Two copper braids per pole carry 63 A from a swinging contact arm to a fixed heater strip. They are welded to the arm on the bench, and the heater is already in the case when the arm goes in. Design the piece that ends both braids and joins them to the heater.

Use the centre of the hole in the heater's foot, on its top face, as datum (mm). The hole is 4.5. The foot is 12 wide and 2 thick, and ends 6 past the hole. Only a screwdriver from behind can reach it, through a 10 mm opening; nobody can hold anything on top. Each braid end is pressed flat, 6 wide and 2 thick.

Room: 7.2 toward the heater's upright, 6.3 the other way, 32 from side to side. The heater runs near 105 °C by estimate. We need 60,000 a year, two per breaker.

As nothing can be held from above, the lug carries its own thread, and an M4 screw from behind draws it down onto the foot. The plate is 3 mm thick, too thin for a full thread, so a collar is drawn up to 4 mm, one screw diameter. It rises on the top side and leaves the contact face flat.

The plate measures 12 × 21 mm. Beside the 7 mm collar that leaves 7 mm on each side, enough to weld on a 6 mm braid. The 12 mm length covers the foot to its end and stays inside the room on both sides.

Half the current comes from each side: 31.5 A through 12 × 3 mm is 0.9 A/mm², so the lug adds little heat of its own.

It is stamped from copper strip, tapped and silver plated. Bare copper would oxidise in a screwed joint at about 105 °C, and its resistance would rise.

CAD program (build123d, mm):

```python
"""Braid lug. Ends both braids of a pole; a screw from behind draws it onto the heater's foot."""

from build123d import *

ARM_T = 3
LUG_L = 12
LUG_W = 21
LUG_SCREW_D = 4
SCREW_D = 2.5
CUT = Mode.SUBTRACT


def to_rear(y):
    """Plan at depth y, (X, Z), facing the rear."""
    return Plane.XZ.offset(-y)


def to_front(y):
    """Plan at depth y, (X, -Z), facing up from the heater's foot."""
    return Plane((0, y, 0), x_dir=(1, 0, 0), z_dir=(0, 1, 0))


def discs(d, *places, mode=Mode.ADD):
    with Locations(*places):
        Circle(d / 2, mode=mode)


def collars(y, thickness, *places, thread=SCREW_D):
    """Drawn and tapped collars on a sheet whose underside lies at depth y."""
    for d, mode in ((thread + thickness, Mode.ADD), (thread, CUT)):
        with BuildSketch(to_rear(y)) as rounds:
            discs(d, *places)
        extrude(rounds.sketch, -thread, mode=mode)


with BuildPart() as lug:
    with BuildSketch(to_front(0)):
        RectangleRounded(LUG_L, LUG_W, 1.5)
    extrude(amount=ARM_T)
    collars(0, ARM_T, (0, 0), thread=LUG_SCREW_D)

result = lug.part
```
